A spinning disc under a bedding robot throws straw and sawdust to the left or right, depending on which way it turns. It needs a wall round it that lets bedding out only toward the front. Heights are from the tub's bottom edge, radii from the disc's axis.

- The wall stands on a flat round tray of radius 335, whose top is at 8.5, and is joined to it.
- The disc has a radius of 322. Its vanes' blades reach a radius of 316 and a height of 106, and the corners of their feet a radius of 318.
- Bedding slides in over chutes whose lips end at radius 327, at a height of 114. It must land inside the wall.
- The mouth is 38 degrees wide each side of straight ahead.
- Vane tips run at 20 m/s, at 1.2 kg/s of bedding, sometimes with a stone in it.
- Wet, with ammonia. 60 a year.

The wall has to follow the disc closely in both directions of turning, so it is a plain arc, the same on both sides of the mouth. With 76 degrees left open at the front, 284 degrees remain.

It is a strip of 2 mm stainless 304, about 1,646 long, cut by laser and rolled to an outside radius of 333. That leaves 2 of the tray's edge outside it for a weld. Inside, at 331, it clears the disc by 9, the vanes' feet by 13 and their blades by 15, and the chutes' lips lie 4 within it, so bedding drops inside.

The strip is 101.5 high, from the tray up to 110. Its top is 4 above the vanes, so it covers their full height, and 4 below the chutes. No flange or hole is needed, since the weld along the tray holds the strip round.

The model, in CadQuery:

```python
"""Disc shroud."""

import cadquery as cq

WALL, PLATE, SKIN = 2.5, 3, 2  # sheet thicknesses: the tub's walls; the tray and the bridge that carries it; this strip
SHROUD_R = 333
SHROUD_TOP = 110
SHROUD_OPEN = 38
TRAY_Z = WALL + PLATE


shroud = (
    cq.Workplane("XZ")
    .moveTo(SHROUD_R - SKIN, TRAY_Z + PLATE)
    .rect(SKIN, SHROUD_TOP - TRAY_Z - PLATE, centered=False)
    .revolve(360 - 2 * SHROUD_OPEN, (0, 0, 0), (0, 1, 0))
    .rotate((0, 0, 0), (0, 0, 1), SHROUD_OPEN - 90)
)

result = shroud
```
